This piece sits in the top of a wooden post and carries a piano stool's seat on a steel screw. Depths are from the post's top face.

- Post: 32 mm bore, recess 76 across and 8 deep, then a 5 mm chamfer into the bore. Four countersunk 3.5 x 35 wood screws at radius 31, at -21 degrees and every 90.
- Screw: right-handed trapezoidal, 5 mm pitch, 30 degree thread angle, crests 23.9, roots 18.5, groove floors 1.75 wide. Greased.
- Stops: a 28 mm collar, with a 0.8 mm fillet beneath, lands on top. A 30 mm washer meets the lower end at depth 70. Either may press with about 5 kN.

The player puts 1,000 N up to 150 mm off centre. The seat's edge, at radius 175, may rock 1 mm at most. Inside threads can be cut 50 mm deep, no more. It must be renewable. 3,000 a year.

Grey iron runs well against greased steel. Casting the blank saves turning a 75 mm flange down to a 31.8 mm body, which would waste about 1.6 kg a piece.

The tool's reach splits the inside. The lower 48 mm is threaded and runs out into a chamber 25 mm across and 5 long, which also holds grease. Above it is a plain 24 mm guide, 17 long. Guide and thread roots steady the screw's crests over 66 mm, so 0.1 mm of play lets the seat's edge move 0.5 mm.

Tilt bends the wall just under the flange, and this iron is brittle. The flange is therefore 8 mm thick and joins the body with a 5 mm fillet, which lies in the post's chamfer. I estimate a margin of about 1.5 there, to be tested.

A 1 mm chamfer at the mouth clears the collar's fillet. The four holes are countersunk, so the heads lie flush with the top.

The part in CadQuery (millimetres):

```python
"""Nut. The flange's top is z = 0."""

from math import radians, tan
import cadquery as cq

bore_d, bore_chamfer = 32, 5  # through bore; its chamfer clears the nut's fillet
thread_d = 24
pitch = 5
thread_angle = 30
nut_tip = 1.9
nut_core_d = thread_d - pitch
nut_d, nut_len, nut_fillet = bore_d - 0.2, 70, bore_chamfer  # slides into the bore and is held by its screws alone
guide_len, chamber_d, chamber_len, chamber_ramp = 17, 25, 5, 2  # plain guide over a grease chamber
flange_recess_d, flange_t = 76, 8
flange_d = flange_recess_d - 1
flange_screws, flange_screw_r, flange_screw_angle = 4, 31, -21
mouth_chamfer, edge_break = 1, 0.5
flange_screw = dict(d=3.5, length=35, clear=4, pilot=2.8)


def thread_groove(floor_d, mouth_d, tip):
    """One turn of the trapezoidal groove, starting on +X at z = 0."""
    mouth_w = tip + abs(mouth_d - floor_d) * tan(radians(thread_angle / 2))
    helix = cq.Wire.makeHelix(pitch, pitch, floor_d / 2)
    return (
        cq.Workplane("XZ")
        .moveTo(floor_d / 2, -tip / 2)
        .lineTo(mouth_d / 2, -mouth_w / 2)
        .lineTo(mouth_d / 2, mouth_w / 2)
        .lineTo(floor_d / 2, tip / 2)
        .close()
        .sweep(helix, isFrenet=True)
    )


lead_in, thread_top = (chamber_d - nut_core_d) / 2, -guide_len - chamber_len
groove = thread_groove(thread_d, nut_core_d - 1, nut_tip).rotate((0, 0, 0), (0, 0, 1), 180)
nut = (
    cq.Workplane("XZ")
    .moveTo(thread_d / 2 + mouth_chamfer, 0)
    .lineTo(flange_d / 2 - edge_break, 0)
    .lineTo(flange_d / 2, -edge_break)
    .lineTo(flange_d / 2, -flange_t)
    .lineTo(nut_d / 2 + nut_fillet, -flange_t)
    .tangentArcPoint((-nut_fillet, -nut_fillet))
    .lineTo(nut_d / 2, edge_break - nut_len)
    .lineTo(nut_d / 2 - edge_break, -nut_len)
    .lineTo(chamber_d / 2, -nut_len)
    .lineTo(nut_core_d / 2, lead_in - nut_len)
    .lineTo(nut_core_d / 2, thread_top - lead_in)
    .lineTo(chamber_d / 2, thread_top)
    .lineTo(chamber_d / 2, -guide_len - chamber_ramp)
    .lineTo(thread_d / 2, -guide_len)
    .lineTo(thread_d / 2, -mouth_chamfer)
    .close()
    .revolve(360, (0, 0, 0), (0, 1, 0))
)
for turn in range(-1, (nut_len + thread_top) // pitch + 1):  # the last turn runs out in the chamber
    nut = nut.cut(groove.translate((0, 0, turn * pitch - nut_len)))

result = (
    nut.copyWorkplane(cq.Workplane("XY"))
    .polarArray(flange_screw_r, flange_screw_angle, 360, flange_screws)
    .cskHole(flange_screw["clear"], 2 * flange_screw["d"], 90)
)
```
